- Holds up thin sheet at the two doorways of an air shower where people step in. One lies under each door sill and one under each end of the tread; all four are to be alike.
- Datum for each doorway: x = 0 in the passage's middle, y = 0 at the cabinet's outer face and inward, z = 0 on the building floor.
- Both sheets are 1.5 mm stainless steel, with their undersides at z = 28.5 mm.
- Room under the sill: y = 1.5 to 73.5 mm, x = ±340 mm between the door frame's stops.
- Room under the tread's end: y = 76.5 to 141 mm, x = ±400 mm.
- Load: 1,500 N on one heel, 60 mm wide.
- Mopping water and 70% isopropanol can run in; up to 85% humidity.
- Quantity: 1,200 a year.

Left alone, the sill would span 72 mm. A heel in the middle gives 1,500 × (72/4 − 60/8) = 15,750 N·mm, and on 60 x 1.5 mm of sheet that is 700 MPa. It would fold, so something has to stand underneath.

The bearer is a channel with its open side down: 40 mm wide, 28.5 mm high, folded from 2 mm sheet. The flat top is bonded to the sheet above, and the two walls stand on the floor. Between its bends the top is flat for 32 mm, so in the middle of either place it leaves at most 20 mm of thin sheet free on each side. One wall taking the whole heel sees 1,500 / (60 × 2) = 12.5 MPa.

The length is 670 mm, 5 mm clear of the door frame's stops at each end. Under the wider tread the same piece leaves 65 mm unsupported at each end, and a heel fits there. The sheet spans 64.5 mm, so 1,500 × (64.5/4 − 60/8) = 12,940 N·mm gives 575 MPa, against some 210 MPa at yield: on the bearer alone, the tread's corners would miss the load and fold. A bearer long enough to reach them wouldn't go between the stops at the sill. So the tread's designer is asked to add a 60 mm length of the same channel in each corner, bonded on before the tread is laid, end to end with the bearer; it stops 5 mm short of x = ±400 mm. A heel hard against the side then stands on 55 mm of it, and one wall taking it all sees 1,500 / (55 × 2) = 13.6 MPa. The four bearers stay alike.

Stainless steel 304 stands the liquid that gets under a threshold. Laser cutting and three flat faces make it a quick piece to fold.

The model, in CadQuery:

```python
"""Floor bearer. Here y = 0 is its own middle, which lies 37.5 mm (sill) or 109 mm (tread) in from the cabinet's outer face."""

import cadquery as cq

FLOOR = 30
STIFF = 1.5
HEAVY = 2
BASE_H = FLOOR - STIFF
BEARER_W = 40
BEARER_L = 670  # fits between the door frame's stops; the tread needs 60 mm corner pieces beyond it

# The channel is open downwards, with an inside bend radius of one sheet thickness
inside = (
    cq.Workplane("XY")
    .box(BEARER_L, BEARER_W - 2 * HEAVY, BASE_H - HEAVY, centered=(True, True, False))
    .edges("|X and >Z")
    .fillet(HEAVY)
)

sheet = (
    cq.Workplane("XY")
    .box(BEARER_L, BEARER_W, BASE_H, centered=(True, True, False))
    .edges("|X and >Z")
    .fillet(2 * HEAVY)
    .cut(inside)
)

result = sheet
```
